- Upright that holds the sheet-metal nose and the floor of a load port's stage; one stands at each side of the base plate.
- Datum: midway between two M5 threads in the base plate's side edge, which lie 7 mm ahead of and behind it.
- The nose's side skin has its inner face 12 mm out from that edge. Its two holes for M3 are 5 mm ahead of the datum, 52.5 mm above and 50.5 mm below.
- The nose ends 1.5 mm behind the datum. Half a millimetre further back the stage's hood begins, with its skin in the same plane; the two must look flush.
- The underside of the nose's top lies 69.7 mm above.
- The floor's upper face lies 63.8 mm below, with holes for M4 7 mm ahead and behind, 6 mm out from the base plate's edge.
- Load: nose and floor weigh an estimated 2.2 kg, so 11 N a post.
- Needed: 800 a year, for left and right alike.

At 11 N strength decides nothing here; the post is a spacer that must put several faces in the right place. I mill it from 6061 flat bar and anodise it.

Its 12 mm thickness fills the distance from base plate to skin, so the nose is screwed against solid metal. The M5 heads are sunk 5.5 mm to stay clear of that skin. The post is 30 mm wide and reaches 13 mm behind the hood's front edge, so one flat face backs both skins and keeps the seam flush. Its length, 133.5 mm, runs from the floor to the underside of the nose's top.

The nose needs two M3 threads a side, but I tap four, 5 mm ahead of and behind the middle. Turned round, the same post then fits the other side. Two M4 threads in the lower end, 8 mm deep, take the floor.

The part in CadQuery (millimetres):

```python
"""Nose post, drawn as the right-hand one: x points outward, -y to the front and z up.

x = 0 is the middle of its thickness, 6 mm out from the base plate's edge; y = 0 is at the datum.
z = 0 is at the feet of the pins that carry the wafer pod, 93.5 mm above the datum.
POST_Y and the first number of each of NOSE_SCREWS count from the wafers' axis, 124 mm behind the datum.
"""

import cadquery as cq

SIDES = (-1, 1)


def grid(us, vs):
    return [(u, v) for u in us for v in vs]


def pair(half, middle=0):
    return (middle - half, middle + half)


PITCH = {2: 0.4, 3: 0.5, 4: 0.7, 5: 0.8, 6: 1, 8: 1.25, 10: 1.5}
CLEAR = {2: 2.4, 3: 3.4, 4: 4.5, 5: 5.5, 6: 6.6, 8: 9}
COUNTERBORE = {2: 4.5, 3: 6.5, 4: 8, 5: 10, 6: 11, 8: 15}
SINK = {3: 3.5, 4: 4.5, 5: 5.5, 6: 6.5}
SHEET = 1.2  # covers
SEAM = 0.5
LOAD_HEIGHT, FLOOR_GAP = 900, 37  # SEMI E15.1: the pins' feet over the room's floor; the frame's lower edge over that floor
LOAD_Z = LOAD_HEIGHT - FLOOR_GAP
SEAM_Z = 701
DECK_Z, SKIRT_Z = SHEET - 21, SEAM_Z + SEAM - LOAD_Z
NOSE_TOP_T = 4
NOSE_SCREWS = grid([-129], (-144, -41))
HOOD_PILLAR = 65
BASE_Z = DECK_Z - SHEET - HOOD_PILLAR
BASE_T = 15
POST_T, POST_Y, POST_W = 12, -124, 30
POST_HOLES = pair(7)
FLOOR_Z = SKIRT_Z + 3

front = cq.Workplane("YZ", origin=(POST_T / 2, 0, 0))
foot = cq.Workplane("XY", origin=(0, 0, FLOOR_Z + SHEET))

post = foot.box(POST_T, POST_W, DECK_Z - NOSE_TOP_T - (FLOOR_Z + SHEET), centered=(True, True, False))
post = (
    post.copyWorkplane(front)
    .pushPoints(grid(POST_HOLES, [BASE_Z - BASE_T / 2]))
    .cboreHole(CLEAR[5], COUNTERBORE[5], SINK[5])
)
post = (
    post.copyWorkplane(front)
    .pushPoints([(side * (y - POST_Y), z) for side in SIDES for y, z in NOSE_SCREWS])
    .hole(3)  # serves either side
)

# Blind tapped holes; the core hole runs three pitches deeper.
post = post.copyWorkplane(foot).pushPoints(grid([0], POST_HOLES)).circle(4 / 2).cutBlind(8)
post = (
    post.copyWorkplane(foot)
    .pushPoints(grid([0], POST_HOLES))
    .circle((4 - PITCH[4]) / 2)
    .cutBlind(8 + 3 * PITCH[4])
)

result = post
```
